- A push button in the belly of a small drone: it passes a finger's push to a switch inside.
- Datum: outer skin of the belly, z 0, positive into the body; mm.
- Belly wall: 1.1 thick, with a round hole of 6.1.
- Switch: its plunger, 1.6 across, faces the hole on the same axis, with its tip at z 2.7. It needs 1.6 N and moves 0.15. Its spring is the only return.
- The plunger must not be held down at rest, even when the mouldings scatter by 0.2.
- The button may not fall out, and goes in from inside.
- Two per drone, 200,000 a year.

With only 1.6 N to carry, the fits matter more than strength. I mould it in ABS, 5.8 mm across, which leaves 0.15 mm all round in the hole. It stands 0.5 mm proud, slightly more than the 0.45 mm it travels, so a fingertip can press it fully. A flange 7.4 mm across behind the wall keeps it in.

A thin stem in the middle ends at z 2.4. That leaves 0.3 mm to the plunger, more than the expected scatter, so the switch is never pressed at rest. The ring between stem and flange is cored out to keep the section even, since a solid button would sink on its visible face.

The model, in build123d:

```python
"""Button."""

import math
from build123d import *

WALL, THIN = 1.1, 1.0  # body shells; arms and small mouldings
BELLY_Z = 11
BUTTON_D = 5.8
BUTTON_GAP = 0.3
RIB = 1.0
BOARD = 1.0
SWITCH_AT = (0, 29.5, 17.2)
SWITCH_HEIGHT = 2.5


def cos(degrees):
    return math.cos(math.radians(degrees))


def tan(degrees):
    return math.tan(math.radians(degrees))


def corners(points):
    """Each corner with the directions in which the outline comes and goes."""
    for a, b, c in zip([points[-1], *points[:-1]], points, [*points[1:], points[0]]):
        yield Vector(b[:2]), (b[2] if len(b) > 2 else 0), (Vector(b[:2]) - Vector(a[:2])).normalized(), (Vector(c[:2]) - Vector(b[:2])).normalized()


def shifted(points, inset):
    """The outline moved inward."""
    moved = []
    for p, r, u, v in corners(points):
        p += Vector(-u.Y - v.Y, u.X + v.X) * (inset / (1 + u.dot(v)))
        moved.append((p.X, p.Y, r and max(r - math.copysign(1, u.cross(v).Z) * inset, 0.3)))
    return moved


def outline(points, inset=0):
    """A closed wire through the corners, rounded where they have a radius."""
    turns = []
    for p, r, u, v in corners(shifted(points, inset)):
        half = u.get_angle(v) / 2
        turns.append((p - u * (r * tan(half)), p + (v - u).normalized() * (r / cos(half) - r) if r else None, p + v * (r * tan(half))))
    edges = []
    for (start, crown, end), following in zip(turns, [*turns[1:], turns[0]]):
        edges += [Edge.make_three_point_arc(start, crown, end)] if crown is not None else []
        edges.append(Edge.make_line(end, following[0]))
    return Wire(edges)


def turned(profile, x=0):
    """A solid of revolution about z from an (r, z) outline."""
    return Pos(x, 0, 0) * Rot(0, 0, 180) * Solid.revolve(Face(Plane.XZ * outline(profile)), 360, Axis.Z)


r, proud, stem = BUTTON_D / 2, 0.5, SWITCH_AT[2] - BOARD - SWITCH_HEIGHT - BUTTON_GAP - BELLY_Z
with BuildPart() as button:
    add(turned([(0, -proud), (r, -proud, 0.6), (r, WALL), (r + 0.8, WALL), (r + 0.8, WALL + RIB), (r - 1, WALL + RIB), (r - 1.1, THIN, 0.3), (0.8, THIN, 0.3), (0.75, stem), (0, stem)]))

result = button.part
```
